Inside each centrifugal roller of a scooter's belt pulley is a weight, and that weight is your part. The roller is 18 mm in diameter and 14 mm long, and must weigh 13.7 g, because its mass sets the engine speed at which the belt shifts. A nylon shell is moulded around the weight and adds about 1.4 g. It needs at least 1.4 mm of thickness over the tread and 0.9 mm at each end, and it shrinks tight as it cools. In the mould the weight has to stand centred on a pin.

The roller is squeezed across its diameter with up to 360 N. Belt dust and damp reach the weight through the open ends. We need 600,000 a year, at the lowest price that keeps the mass even.

Take the shell's 1.4 g from 13.7 g and 12.3 g is left for the weight. Steel fits that into the room with space for a hole.

The outside is 15 mm and the length 12 mm, which leaves the shell 1.5 mm on the tread and 1 mm at each end. The bore then follows from the mass: 12.3 g of steel is about 1,570 mm³, and a tube of that size needs a 7.6 mm bore. The same hole takes the mould's pin. Another roller weight needs only another bore and a mould pin to match.

At 600,000 a year I cold form it from C10C wire and pierce it, which wastes far less steel than turning. Tumbling removes burrs and a zinc coat guards against damp. The outer edges have 0.4 mm chamfers, so that no sharp corner notches the shell as it shrinks.

CAD program (CadQuery, mm):

```python
"""Roller core."""

import cadquery as cq

CORE_D, CORE_L, CORE_BORE, CORE_EDGE = 15, 12, 7.6, 0.4  # the bore sets the mass

result = (
    cq.Workplane("XY")
    .circle(CORE_D / 2)
    .extrude(CORE_L / 2, both=True)
    .edges("%CIRCLE")
    .chamfer(CORE_EDGE)
    .faces(">Z")
    .workplane()
    .hole(CORE_BORE)
)
```
